Four of these hold up the whole upper part of a small indoor transport robot, payload included. Each stands between two level plates, both 3 mm thick, whose facing sides are 122 mm apart. An M8 x 16 screw comes up through a 9 mm hole in the lower plate; in line with it, an M8 stud reaches 15 mm down below the upper plate. A hard stop in a turn puts up to 900 N of thrust on one of them, with about 50 N sideways. There is room for 26 mm across: under the upper plate, a clinch nut 7.9 mm wide sits 17.1 mm from the pillar's axis. The yearly need is 800.

The job is to keep two plates 122 mm apart and take a thread at each end, so a plain round bar does it. I take 19.05 mm bar in 6061-T6, saw it, and face, chamfer and tap both ends in the lathe.

Strength doesn't set the diameter. Round the M8 thread 235 mm² remain, and 900 N gives under 4 MPa. The sideways 50 N, at half the height, adds about 5 MPa. The diameter instead leaves 5.5 mm of wall round the thread and a broad face to stand square on thin sheet.

The threads are 18 mm deep. That takes the 15 mm stud with some spare, and the 13 mm of screw that passes the lower plate. Both ends are alike, so the pillar can't be fitted upside down. Chamfers of 0.5 mm keep the edges from marking the plates.

CAD program (build123d, mm):

```python
"""Pillar."""

from functools import cache
from build123d import *

PILLAR_D = 19.05
PILLAR_H = 122
PILLAR_THREAD = 18
LOW, HIGH = (Align.CENTER, Align.CENTER, Align.MIN), (Align.CENTER, Align.CENTER, Align.MAX)
PITCH = {3: 0.5, 4: 0.7, 5: 0.8, 6: 1, 8: 1.25, 10: 1.5, 12: 1.75}


def tapped(d, spots, depth, plane):
    """Blind threads that go in from the plane, with the tap drill's run-out."""
    with Locations(plane), Locations(*spots):
        Cylinder(d / 2, depth, align=HIGH, mode=Mode.SUBTRACT)
        Cylinder(round(d - PITCH[d] + 0.01, 1) / 2, depth + 3 * PITCH[d], align=HIGH, mode=Mode.SUBTRACT)


def facing(at, way, x=None):
    """The place at a point whose z points the given way."""
    return Plane(at, x_dir=x, z_dir=way)


UP = (0, 0, 1)
DOWN = (0, 0, -1)


@cache
def make_pillar():
    with BuildPart() as pillar:
        Cylinder(PILLAR_D / 2, PILLAR_H, align=LOW)
        chamfer(pillar.edges().filter_by(GeomType.CIRCLE), 0.5)
        tapped(8, [(0, 0)], PILLAR_THREAD, facing((0, 0, 0), DOWN))
        tapped(8, [(0, 0)], PILLAR_THREAD, facing((0, 0, PILLAR_H), UP))
    return pillar.part


result = make_pillar()
```
